The filler mouth of a drone's spray tank needs an accurate thread and sealing face, which the moulded HDPE tank cannot give. The tank's neck ends in a flat face 56 mm across with a 50 mm hole through its 2.5 mm wall. The part must join that face for good, without leaking, and carry a screw cap with an M56 x 2 thread, whose gasket seals on the part's end and whose skirt reaches 14.3 mm below that end. A 40 mm spout has to pass. It meets crop chemicals and daily cap tightening; 200 are needed each year.

A permanent joint to HDPE is best made by welding it to more HDPE, so the ring is the tank's own material, spin-welded on. At 200 a year I turn it from bar; a threaded mould would not pay.

A 49.9 mm pilot, 2.5 mm long, centres the ring in the 50 mm hole while it spins. Outside the pilot a flat face runs out to 56 mm and makes the weld.

Above the weld the ring is 17 mm tall, so the cap's skirt stops 2.7 mm short of the tank and the gasket always seats first. The thread runs 11.5 mm and ends in a relief 3.15 mm wide and 53 mm across, where the threading tool runs out. The 45 mm bore passes the spout and leaves 4 mm of wall behind the relief. A 1.2 mm chamfer at the mouth leads the cap on.

CAD program (CadQuery, mm):

```python
"""Neck ring. Carries the filler cap's thread; its pilot centres it in the tank for welding."""

import cadquery as cq

TANK_WALL = 2.5
NECK_D = 56
NECK_BORE = 45
NECK_HOLE = 50
NECK_PITCH, NECK_THREAD, NECK_RELIEF, NECK_RING_H = 2, 11.5, 3.15, 17
WELD_PLAY = 0.1

NECK_OUTSIDE = [(NECK_D / 2 - 1.2, 0), (NECK_D / 2, -1.2), (NECK_D / 2, -NECK_RING_H)]
NECK_CORE = NECK_D - 1.5 * NECK_PITCH  # the thread's relief

pilot, end = (NECK_HOLE - WELD_PLAY) / 2, -NECK_RING_H - TANK_WALL
ring = (
    cq.Workplane("XZ")
    .polyline([(NECK_BORE / 2, 0), *NECK_OUTSIDE, (pilot, -NECK_RING_H), (pilot, end), (NECK_BORE / 2, end)])
    .close()
    .revolve(360, (0, 0), (0, 1))
)
relief = (
    cq.Workplane("XY")
    .workplane(offset=-NECK_THREAD)
    .circle(NECK_D / 2)
    .circle(NECK_CORE / 2)
    .extrude(-NECK_RELIEF)
)

result = ring.cut(relief)
```
